- Links a tap's lever to its valve: the lever tilts it 25° back from upright, and its lower end drives a slide by about 4 mm.
- Datum: pivot axis (along y), stem upright when shut, front +x; mm.
- Pivot: hardened pin Ø4 × 18, to be fixed in the stem and to turn in the holder.
- Holder's slot: 9.1 wide. Front wall x = 5; back wall x = −4.97 below the pivot, slanting back 25° above it; the upright walls flare 0.6° away from the pivot. Both ends of the tilt stop here.
- Slide: socket 4.05 wide and 9.25 long across y, reaching from 7.9 to 11.7 below the pivot.
- Lever: square socket from z = 10 to 25, 9.35 narrowing to 9.08. An M5 flat-point screw presses from +x at z = 15 and must keep the lever from lifting off.
- Worst load: 9 N·m from the lever, in either direction.
- Dry, greased, humid room. Make 50,000 a year.

With 9 N·m on a section that must enter a 9.08 mm socket, metal is the safe choice. A 9 mm square sees 9,000 / 121.5 = 74 MPa, easy for sintered stainless steel, which also needs no plating.

The part is one outline, 9 mm thick throughout. It is pressed lying on its side, with the pin's hole along the press stroke. The hole is reamed to 3.98 mm, so the pin is a press fit.

The toe is a Ø4 round, 9.5 mm from the pivot and set 12.5° back. It therefore swings evenly to both sides and moves the slide 2 × 9.5 × sin 12.5° = 4.1 mm.

A pad nearly 0.6 mm proud meets the slot's front when shut. A heel below the pivot stands 0.05 mm off the back wall and lands only under a hard push, which relieves the pin. When open, the stem's flat back lies on the slanted wall.

A groove 0.6 mm deep takes the screw's tip and locks the lever's height. The top corners are chamfered to find the socket.

The model, in FreeCAD:

```python
"""Stem."""

import FreeCAD as App
import Part
from FreeCAD import Vector
from math import cos, radians, sin, tan

DRAFT = 0.6
LEAN = tan(radians(DRAFT))
LIFT = 25
SNUG = 0.1
CLOSE = 0.05
PIVOT_Z = 121
PIN_SEAT = 3.98
STEM_W = 9
STEM_H = 25
TOE_ARM = 9.5
TOE_D = 4
STOP_PAD, STOP_PAD_Z, HEEL_Z, SCREW_SEAT = 0.5, (5, 8.5), (-6, -3), 0.6  # on the stem, from its pin: pad and heel, which stop it when shut; groove for the grub screw
SLOT_FRONT, SLOT_BACK = STEM_W / 2 + STOP_PAD, -STEM_W / 2 / cos(radians(LIFT))
TOE_X, TOE_Z = -TOE_ARM * sin(radians(LIFT / 2)), -TOE_ARM * cos(radians(LIFT / 2))
SCREW_Z = 136
SCREW_D = 5

half = STEM_W / 2


def prism(points):
    wire = Part.makePolygon([Vector(x, -half, z) for x, z in points + points[:1]])
    return Part.Face(wire).extrude(Vector(0, STEM_W, 0))


pad, heel = [(SLOT_FRONT + LEAN * z, z) for z in STOP_PAD_Z], [(SLOT_BACK + CLOSE + LEAN * z, z) for z in HEEL_Z]  # flat on the slot's drafted ends; the heel lands under a hard push
outline = [
    (half, 0), (half, STOP_PAD_Z[0] - 1), *pad, (half, STOP_PAD_Z[1] + 1),
    (half, STEM_H - 0.6), (half - 0.6, STEM_H), (-half + 0.6, STEM_H), (-half, STEM_H - 0.6),
    (-half, HEEL_Z[1] + 1), *reversed(heel),
    (TOE_X - 1.7, HEEL_Z[0] - 0.7), (TOE_X - 1.4, TOE_Z + 1), (TOE_X + 1.6, TOE_Z + 1),
]
toe = Part.makeCylinder(TOE_D / 2, STEM_W, Vector(TOE_X, -half, TOE_Z), Vector(0, 1, 0))
toe.rotate(Vector(TOE_X, 0, TOE_Z), Vector(0, 1, 0), -90)  # turns the seam up into the stem

screw_z, screw_r = SCREW_Z - PIVOT_Z, (SCREW_D + SNUG) / 2
groove = prism([
    (half, screw_z - screw_r),
    (half, screw_z + screw_r),
    (half - SCREW_SEAT, screw_z + screw_r - SCREW_SEAT),
    (half - SCREW_SEAT, screw_z - screw_r + SCREW_SEAT),
])
pin = Part.makeCylinder(PIN_SEAT / 2, STEM_W, Vector(0, -half, 0), Vector(0, 1, 0))

stem = prism(outline).fuse(toe).cut(groove).cut(pin).removeSplitter()

result = stem
Part.show(result)
```
